Inside a prosthetic palm, a fabric strap is clamped to the roof by three screws with washers. Their heads stand 2.1 mm proud of the fabric, right over the back of the child's hand. Design the layer that makes this surface level, ready for an unbroken 2 mm liner glued on top.

Positions are along the roof from the wrist axis, and across from the middle. One washer of 15 mm sits at 27, 0. Two of 12 mm sit at 12.4, ±21.9. The roof is crowned, slopes down by 14° to each side and turns down into the side walls with the strap, whose inner face there is 31 mm from the middle. Its underside also falls by 14° towards the fingers, from 23 mm above the wrist axis. The strap covers the roof from about 2 to 47 mm ahead of the wrist.

Skin pressure only; up to 40 °C. We build 50 a year.

Level means as thick as the heads are proud, so I use 2 mm foam against 2.1 mm; the liner evens out the rest. The sheet is cut flat, pierced, and shaped warm to the strap's curve. It is glued to the fabric.

Each hole is 0.6 mm larger than its washer: 15.6 mm at the crown and 12.6 mm at the sides. That leaves 0.3 mm all round for hand placement.

Behind the crown's hole only a strip of foam under 8 mm wide would remain. I open the hole to the rear edge as a notch of the same width. Behind each side hole the strip would be only 2.2 mm wide, which tears easily when it is pierced and glued. So I open these two holes to the rear edge too, as notches 12.6 mm wide.

The sheet roughly follows the strap, from about 2.6 to 45.5 mm ahead of the wrist on the slopes. It goes round both corners and ends 2 mm down the walls, so the hand's edges are padded too. There the sheet narrows.

CAD program (CadQuery, mm):

```python
"""Palm underlay. Fills in round the strap's washers and screw heads, so that they don't stand out under the liner.
Origin in the middle of the wrist axis, X to the fingertips, Y to the thumb, Z to the back of the hand. The roof slopes down along X,
so places along the roof are not X."""

from math import atan2, cos, degrees, pi, radians, sin, tan
import cadquery as cq

CROWN_WASHER, SIDE_WASHER = (5.3, 15), (4.3, 12)  # ISO 7093 M5 and M4, on the palm strap
EAR_IN = 34.6
ROOF_Z, ROOF_SLOPE = 23, 14  # the room under the roof, at the wrist
ARCH = [(EAR_IN, -45), (EAR_IN, -6.2, 10), (10, 0, 40), (-10, 0, 40), (-EAR_IN, -6.2, 10), (-EAR_IN, -45)]
STRAP_HOLE, PALM_POST_X = (12.4, 21.9), 27  # along the roof, and across it
PALM_LINER_T = 2
STRAP_T = 1.5
WASHER_ROOM = 0.3
STRAP_HALF, STRAP_CORNER = 32.6, (-5.7, 8)  # the palm strap follows the roof, and turns down inside the walls
STRAP_ARCH = [(STRAP_HALF, -45), (STRAP_HALF, *STRAP_CORNER), *ARCH[2:4], (-STRAP_HALF, *STRAP_CORNER), (-STRAP_HALF, -45)]
PALM_LINER_EDGES = [(11, 36), (10, 38), (2.8, 45), (2.6, 45.5), (11, 45.5)]  # rear and front X at each tangent line, up to the crown
ROOF = cq.Plane((0, 0, ROOF_Z), xDir=(0, 1, 0), normal=(cos(radians(ROOF_SLOPE)), 0, -sin(radians(ROOF_SLOPE))))


def folds(path, gap):
    """The bends of the path that runs inside this one: each as its centre, the heading from there to its start, its radius and its angle."""
    for a, b, c in zip(path, path[1:], path[2:]):
        way = atan2(b[1] - a[1], b[0] - a[0])
        angle = (atan2(c[1] - b[1], c[0] - b[0]) - way) % (2 * pi)
        r, reach = b[2], b[2] * tan(angle / 2)
        centre = cq.Vector(b[0] - reach * cos(way) - r * sin(way), b[1] - reach * sin(way) + r * cos(way), 0)
        yield centre, way - pi / 2, r - gap, angle


def ruling(fold, share):
    """The line across a sheet part of the way round a bend: a point and the inward normal, on the ROOF plane."""
    centre, start, r, angle = fold
    outward = cq.Vector(cos(start + angle * share), sin(start + angle * share), 0)
    return centre + outward * r, outward * -1


def reach_to(line, x):
    """How far along a line across a sheet that X lies."""
    return (x - ROOF.toWorldCoords(line[0]).x) / ROOF.zDir.x


def sheet(first, bends, last, edges, thickness):
    """A bent sheet whose edges pass the given X at its first line, at both ends of each bend and at its last line."""
    def section(line, span):
        point, inward = line
        a, b = [point + cq.Vector(0, 0, reach) for reach in span]
        corners = [a, b, b + inward * thickness, a + inward * thickness]
        return cq.Wire.makePolygon([ROOF.toWorldCoords(p) for p in corners], close=True)

    lines = [first, *[ruling(fold, end) for fold in bends for end in (0, 1)], last]
    spans = [[reach_to(line, x) for x in edge] for line, edge in zip(lines, edges)]
    piece = cq.Workplane()
    for k in range(len(lines) - 1):
        if k % 2 == 0:
            part = cq.Solid.makeLoft([section(lines[j], spans[j]) for j in (k, k + 1)], True)
        else:
            part = cq.Solid.makeLoft(
                [section(ruling(bends[k // 2], j / 6), [a + (b - a) * j / 6 for a, b in zip(spans[k], spans[k + 1])]) for j in range(7)]
            )
        piece = piece.union(cq.Workplane(obj=part)) if k else cq.Workplane(obj=part)
    return piece


def palm_strap_seats():
    """On the roof's underside, with z square into it: the strap's fixing at the crown, and one on each slope."""
    (y1, depth, _), (y0, _, _) = ARCH[1:3]
    roof, (x, y) = cq.Location(cq.Plane(ROOF.origin, xDir=ROOF.zDir, normal=ROOF.yDir)), STRAP_HOLE
    slopes = [
        cq.Location((x, side * y, depth * (y - y0) / (y1 - y0)), (side * degrees(atan2(depth, y1 - y0)), 0, 0))
        for side in (1, -1)
    ]
    return [roof * seat for seat in (cq.Location((PALM_POST_X, 0, 0)), *slopes)]


def palm_foam_sheet():
    """The layer of foam that lies on the palm strap."""
    bends = list(folds(STRAP_ARCH, STRAP_T))
    ends = [ruling(bends[0], 0), ruling(bends[-1], 1)]
    first, last = [(point - cq.Vector(0, PALM_LINER_T, 0), normal) for point, normal in ends]
    return sheet(first, bends, last, PALM_LINER_EDGES + PALM_LINER_EDGES[::-1], PALM_LINER_T)


def underlay_holes():
    return [(seat, d + 2 * WASHER_ROOM) for seat, d in zip(palm_strap_seats(), (CROWN_WASHER[1], SIDE_WASHER[1], SIDE_WASHER[1]))]


def underlay_notch(seat, d):
    """Open each hole to the rear edge, where only a thin strip would be left."""
    return (
        cq.Workplane(cq.Plane(seat))
        .moveTo(0, d / 2)
        .lineTo(-PALM_POST_X, d / 2)
        .lineTo(-PALM_POST_X, -d / 2)
        .lineTo(0, -d / 2)
        .threePointArc((d / 2, 0), (0, d / 2))
        .close()
        .extrude(5, both=True)
    )


underlay = palm_foam_sheet()
for seat, d in underlay_holes():
    underlay = underlay.cut(underlay_notch(seat, d))

result = underlay
```
